This closes the small water tank in a window cleaning robot and brings its filler up to the outside. Datum: the filler's axis, z = 0 on the tank's rim; +x points to the robot's middle.

- Tank: ABS, walls 1.6 mm. Outline 59 mm wide from x = 9.5 to -4, then narrowing to 26 mm at x = -13.5.
- Housing above: the filler must end flush with a dish floor at z = 11.8, through an 11.6 mm hole. A collar 15.5 mm across comes down to z = 3.8, and a 3 mm foam ring under it wants about a third of squeeze.
- Two housing ribs hold the lid down at y = ±16.
- Plug: soft stem, 8.5 mm across.
- Wick: felt, its upper face sloping up toward +x at 30 degrees through x = 3, z = -5. It must be held down near y = ±19.
- The robot hangs any way up, so no leaks for life.
- 50,000 a year.

A lid that must stay tight in every position is best made one with its tank, so it is moulded in the same ABS and welded to the rim by ultrasound. A tongue 1.5 mm deep and 1.1 mm thick runs inside the tank's wall with 0.1 mm of play and centres the lid for welding. A flat underside would spread the ultrasound over the wall's whole 1.6 mm, melt unevenly and leave a seam that can't be relied on to be tight. So an energy director, a pointed ridge 0.4 mm high and 0.8 mm wide, runs all round the underside over the middle of that wall. The lid is drawn as moulded; the weld melts the ridge down and brings the plate onto the rim, from which all heights here count.

The plate is 1.8 mm thick. That puts its top 2 mm under the housing's collar, so the 3 mm foam ring is squeezed by a third and spilt water stays out of the body.

The filler tube is about 11 mm outside and stands up to z = 11.8, level with the dish. Its bore narrows from 8.25 mm at the rim to 8.0 mm at the mouth, where it grips the 8.5 mm plug. The same taper lets the core pin draw out.

Two ribs at y = ±19 reach down to the felt. Their ends are cut to its 30 degree slope and press 0.3 mm into it, so the wick can't float up.

The part in FreeCAD (millimetres):

```python
"""Tank lid, drawn as moulded, with the energy director that the weld melts down.

The origin is the robot's middle, at the glass; the brief's datum lies at x = -113, y = 0, z = 55.2. The axes point the same way.
"""

import math
import FreeCAD as App
import Part
from FreeCAD import Vector

DRAFT = 0.6
TANK_BACK, TANK_FRONT, TANK_W, TANK_NOSE_W, TANK_CORNER_X = -103.5, -126.5, 59, 26, -117
TANK_WALL, Z_TANK_RIM = 1.6, 55.2
Z_TANK_LID = Z_TANK_RIM + 1.8
RIDGE_H = 0.4  # the energy director's height; its sides slope at 45 degrees, so it is twice as wide
FILLER = (-113, 0)
FILLER_D = 11
FILLER_BORE = 8
Z_DISH = 67
NOZZLE_SEAT = (-124.3, 0, 38.5)
SPRAY_TILT = 30
WICK_T = 6
WICK_L = 20
WICK_RIB_Y = 19
ALONG_WICK = App.Placement(Vector(*NOZZLE_SEAT), App.Rotation(Vector(0, 1, 0), -SPRAY_TILT))


def narrowing(root, tip, draft=DRAFT):
    """How far a drafted side moves inward between the heights root and tip."""
    return abs(tip - root) * math.tan(math.radians(draft))


def pin(d, root, tip, at=(0, 0), draft=DRAFT):
    """A boss or hole of diameter d at the height root, which narrows toward tip."""
    way = Vector(0, 0, 1 if tip > root else -1)
    return Part.makeCone(d / 2, d / 2 - narrowing(root, tip, draft), abs(tip - root), Vector(*at, root), way)


def tank_plan(grow, z):
    """The tank's outline at its rim, moved outward by grow and drawn at the height z."""
    corners = [(TANK_BACK, TANK_W / 2, 3), (TANK_CORNER_X, TANK_W / 2, 4), (TANK_FRONT, TANK_NOSE_W / 2, 4)]
    corners += [(x, -y, r) for x, y, r in corners[::-1]]
    points = [Vector(x, y, z) for x, y, r in corners]
    # the outward normal of the side that follows each corner
    normals = [(points[(i + 1) % len(points)] - p).cross(Vector(0, 0, 1)).normalize() for i, p in enumerate(points)]

    arcs = []
    for i, (x, y, r) in enumerate(corners):
        before, after = normals[i - 1], normals[i]
        middle = before + after
        centre = points[i] - middle * (r / (1 + before.dot(after)))
        middle.normalize()
        radius = r + grow
        arcs.append((centre + before * radius, centre + middle * radius, centre + after * radius))

    edges = []
    for i, arc in enumerate(arcs):
        edges.append(Part.Arc(*arc).toShape())
        edges.append(Part.LineSegment(arc[2], arcs[(i + 1) % len(arcs)][0]).toShape())
    return Part.Wire(edges)


def drafted(grow, root, tip, draft=DRAFT):
    """A block with the tank's outline, moved outward by grow, at the height root, which narrows toward tip."""
    if not draft:
        return Part.Face(tank_plan(grow, root)).extrude(Vector(0, 0, tip - root))
    return Part.makeLoft([tank_plan(grow, root), tank_plan(grow - narrowing(root, tip, draft), tip)], True, True)


def wick_ribs(front, back, root, face):
    """Two ribs of the lid, from the height root to that face of the wick's crossbar."""
    beyond = Part.makeBox(80, 80, 40 + face, Vector(-40, -40, -40)).transformed(ALONG_WICK.toMatrix())
    tip = NOZZLE_SEAT[2] + WICK_L * math.sin(math.radians(SPRAY_TILT))
    inward = narrowing(root, tip)
    # the wedge tapers along y, so it is turned upright
    rib = Part.makeWedge(front + inward, tip, -0.7 + inward, -0.7, front,
                         back - inward, root, 0.7 - inward, 0.7, back)
    rib = rib.rotated(Vector(0, 0, 0), Vector(1, 0, 0), 90)
    return [rib.translated(Vector(0, y, 0)).cut(beyond) for y in (-WICK_RIB_Y, WICK_RIB_Y)]


def energy_director():
    """A pointed ridge all round the lid's underside, over the middle of the tank's wall."""
    middle = -TANK_WALL / 2
    low = Z_TANK_RIM - RIDGE_H
    return drafted(middle + RIDGE_H, Z_TANK_RIM, low, 45).cut(drafted(middle, low, Z_TANK_RIM, 45))


lid = drafted(0, Z_TANK_RIM, Z_TANK_LID)
skirt = drafted(-TANK_WALL - 0.1, Z_TANK_RIM, Z_TANK_RIM - 1.5, 3).cut(drafted(-TANK_WALL - 1.2, Z_TANK_RIM - 1.5, Z_TANK_RIM, 0))
ribs = wick_ribs(TANK_BACK - 8.5, TANK_BACK - 5, Z_TANK_RIM, WICK_T / 2 - 0.3)
filler = pin(FILLER_D + 0.2, Z_TANK_LID, Z_DISH, FILLER)
lid = lid.multiFuse([energy_director(), skirt, filler] + ribs).removeSplitter()
lid = lid.cut(pin(FILLER_BORE + 0.25, Z_TANK_RIM, Z_DISH, FILLER))

result = lid
Part.show(result)
```
